The shoulder of our demonstration robot has an open round pocket in its outer face, right at eye level. Give it a proper centre, and let that centre also stop a loosened screw from working its way out.

The pocket is 74 mm across and 14 deep. On its floor lies a 1.9 mm ring with a 36.5 bore, and on that eight M10 cap screws on a 55 circle, with heads 16 across and 10 high. In the middle of the floor is an M8 thread, 18 mm deep and open behind. Nothing stands in front of the pocket, but sleeves and hands pass, so no sharp edges. It carries no working load and turns with the arm. We need 50 a year.

A mushroom shape does both jobs: a stem that passes between the screw heads and a head that overhangs them. It is turned from stainless 303 bar, which cuts cleanly and stays bright without a coating.

The stem is 36 mm. It drops through the ring's bore and clears the screw heads, whose inner edges lie 19.5 mm from the centre, by 1.5 mm.

The head is 48 mm, so it covers 4.5 mm of each screw head. Its underside is 14.5 mm above the floor and the screw heads end at 11.9, so a loose screw can rise only 2.6 mm.

The hub stands 11 mm out of the arm, with a 2 mm bevel round the front edge. The head's back edge is rounded to 0.5 mm: it lies 0.5 mm outside the arm's face with a 13 mm gap round it, where a finger or sleeve would catch on a sharp corner. One M8 × 25 screw holds it, sunk 3 mm below the front in a 15 mm counterbore, and takes 11 mm of thread.

CAD program (CadQuery, mm):

```python
"""Shoulder hub."""

import cadquery as cq

CLEARANCE = {2.5: 2.9, 3: 3.4, 4: 4.5, 5: 5.5, 6: 6.6, 8: 9, 10: 11}
HEAD = {2.5: 4.5, 3: 5.5, 4: 7, 5: 8.5, 6: 10, 8: 13, 10: 16}
LEAD = 0.5  # lead-in chamfer
ARM_T = 34
floor, hub = 20, (48, 36)
HUB_PROUD, HUB_SCREW = 11, (8, 25)
HUB_ROUND = 0.5  # radius of the head's back edge, which fingers and sleeves can reach


def turned(profile):
    """Revolves (diameter, z) points about z."""
    return (
        cq.Workplane("XZ")
        .polyline([(d / 2, z) for d, z in profile])
        .close()
        .revolve(360, (0, 0, 0), (0, 1, 0))
    )


(head, stem), under, high = hub, ARM_T - floor + 0.5, ARM_T - floor + HUB_PROUD
hub_seat = high - HUB_SCREW[0] - 3

outer = [(stem - 2 * LEAD, 0), (stem, LEAD), (stem, under), (head, under), (head, high - 2), (head - 4, high)]
inner = [(HEAD[8] + 4, high), (HEAD[8] + 2, high - 1), (HEAD[8] + 2, hub_seat), (CLEARANCE[8], hub_seat), (CLEARANCE[8], 0)]

result = (
    turned(outer + inner)
    .edges(cq.selectors.RadiusNthSelector(-1))
    .edges("<Z")
    .fillet(HUB_ROUND)
)
```
